Design one pivot pin for two places on a hydraulic boom, each at the end of a cylinder. Quantity: 80 a year.

In both places two plates stand 94 mm apart with 20 mm reamed holes. They are 8 mm thick in one place and 10 mm in the other. Between them, centred, sits a cylinder eye 68 mm wide, with a 20 mm bush 25 mm long at each end. The larger cylinder force is 22.6 kN, and the eye swings slowly on the pin under load.

A 6 mm keeper plate lies on the outer face at one side. It has a 16 mm hole, countersunk on the outside, and stops the pin from turning and sliding out. At the far side the pin may stand out by up to 8 mm. The pin must go in by hand through all the holes, and come out again after years of rain and dust.

Bending decides the material. Each bush passes on 11.3 kN about 30 mm inside the middle of its plate, so the pin sees 345 Nm. On a 19.95 mm shank that is about 440 MPa. Structural steel would yield, so I use 42CrMo4, turned, hardened and ground. The hard surface also suits the bushes.

The shank is 115 mm long. It passes the thicker pair of plates, 114 mm overall, with 1 mm to spare, and stands 5 mm out of the thinner pair. One length therefore serves both places. It is 0.05 mm under size so that it slides in by hand, and a 3 mm taper on the tip finds the holes. That play alone would not let it out again after years of rain: the bare shank does not turn in the plates, and would rust fast there. So I have the whole shank and the plates' holes coated with waterproof grease at fitting, and again whenever the pin is out. It fills the play and keeps the water from the steel. I choose a grease without graphite or other solids, which could wear the lining of a dry-running bush.

At the head a 15.9 mm stub, 6 mm long, fills the keeper's hole and ends flush with its outer face. It is welded there in the countersink. The shank's shoulder sits against the keeper's inner face, which sets the depth.

The part in FreeCAD (millimetres):

```python
"""Long pin 20."""

import FreeCAD as App
import Part
from FreeCAD import Vector

PIN_PLAY = 0.05
KEEPER_T = 6
KEEPER_STUB = 16
SMALL_PIN_D = 20
LONG_SMALL_PIN = 115

d = SMALL_PIN_D
length = LONG_SMALL_PIN
shank = d - PIN_PLAY

# z = 0 is the shoulder, against the keeper's inner face
tip = Part.makeCone((shank - 3) / 2, shank / 2, 3, Vector(0, 0, -length))
body = Part.makeCylinder(shank / 2, length - 3, Vector(0, 0, 3 - length))
stub = Part.makeCylinder((KEEPER_STUB - 0.1) / 2, KEEPER_T)

# fitted with waterproof grease, so that it does not rust fast in the plates
pin = body.multiFuse([tip, stub]).removeSplitter()

result = pin
Part.show(result)
```
